The top deck of a robot infant's head carries the controller board above and the eyes below. The laboratory wants to see the wiring through it.

Origin at the head's centre, x to the left, y to the back. Everything here uses M3 unless noted:
- four threaded rods of the head's frame at (±57, ±40);
- four spacers under the controller board at (±49, ±33);
- two eye blocks at (±35, −42);
- a switch at (0, 75) and a push button at (−24, 72), each with a 6 mm threaded neck for panels up to 4 mm.

Two flat ribbons, 13 mm wide, pass straight down at x = ±66, y = 0, with their plugs' slack. The head may be 200 mm across at most. Loads are only the board, the eyes and a finger on the button. Two a year; keep it light, as the neck holds the head by friction.

With loads this small, being able to see through it decides the material: clear acrylic, 3 mm thick. That also lies within what the switch necks can clamp. A laser cuts the outline and every hole in one go, with no drilling that might crack the sheet.

The disc is 192 mm across, which leaves about 17 mm of sheet outside the switches and stays inside the 200 mm limit. The M3 holes are 3.4 mm and the two for the switches 6.3 mm, so no thread bears on the acrylic.

The ribbons drop through slots 10 × 40 mm. Their length lets the ribbons wander as the head is handled, and their corners are rounded to 4 mm so that no crack starts there. Under the board a window of 78 × 50 mm, with 10 mm corners, takes about 14 g off the top of the head, where it loads the neck most.

The part in build123d (millimetres):

```python
"""Crown plate."""

from build123d import *

CLEAR = {3: 3.4, 4: 4.5}
SKULL_R = 96
SKULL_T = 3
POST_AT = (57, 40)
TOP_SLOT_X = 66
TOP_SLOT = (10, 40)
BOARD_WINDOW = (78, 50)  # under the controller board
CPU_HOLE = (49, 33)
MAIN_SWITCH_AT, RESET_AT, MAIN_SWITCH_D = (0, 75), (-24, 72), 6
EYE_X = 35
EYE_Y = -57
EYE_BACK = 10
EYE_POST = 10
Z = Vector(0, 0, 1)
BOTH = (-1, 1)


def drill(holes):
    """Cuts the holes from the part being built."""
    tools = []
    for h in holes:
        r, depth = h.get("ream", h["d"]) / 2, h["depth"]
        mouth = h.get("tap", 2 * r) / 2
        sink = h.get("countersink", 2 * mouth) / 2
        line = [(0, -0.01), (sink, -0.01)] + [(sink, 0), (mouth, sink - mouth)] * (sink > mouth)
        line += [(mouth, h["tap_depth"]), (r, h["tap_depth"])] if "tap" in h else []
        line += [(r, depth), (0, depth + 0.6 * r)]
        tool = Solid.revolve(Face(Wire.make_polygon([(a, 0, b) for a, b in line])), 360, Axis.Z)
        tools.append(Plane(h["at"], z_dir=h["along"]).location * tool)
    for group in {h["along"] for h in holes}:
        add([t for t, h in zip(tools, holes) if h["along"] == group], mode=Mode.SUBTRACT)


def pierce(circles):
    """Cuts (x, y, diameter) circles from the sketch being built."""
    for d in sorted({c[2] for c in circles}):
        with Locations([c[:2] for c in circles if c[2] == d]):
            Circle(d / 2, mode=Mode.SUBTRACT)


def mirrored(*points):
    return [(k * p[0], *p[1:]) for p in points for k in BOTH]


def corners(x, y):
    return mirrored((x, y), (x, -y))


def head_disc(r, windows, circles, ports=()):
    with BuildSketch() as disc:
        Circle(r)
        for x, y, w, h, corner in windows:
            with Locations((x, y)):
                RectangleRounded(w, h, corner, mode=Mode.SUBTRACT)
        pierce([*ports, *((*at, CLEAR[3]) for at in circles)])
    return disc.sketch


EYE_BLOCK_Y = EYE_Y + EYE_BACK + EYE_POST / 2


def crown_plate_outline():
    return head_disc(SKULL_R, [*mirrored((TOP_SLOT_X, 0, *TOP_SLOT, 4)), (0, 0, *BOARD_WINDOW, 10)], corners(*POST_AT) + corners(*CPU_HOLE) + mirrored((EYE_X, EYE_BLOCK_Y)), [(*at, MAIN_SWITCH_D + 0.3) for at in (MAIN_SWITCH_AT, RESET_AT)])


sketch = crown_plate_outline()
thickness = SKULL_T
holes = ()

with BuildPart() as plate:
    extrude(sketch, thickness, dir=Z)
    if holes:
        drill(holes)

result = plate.part
```
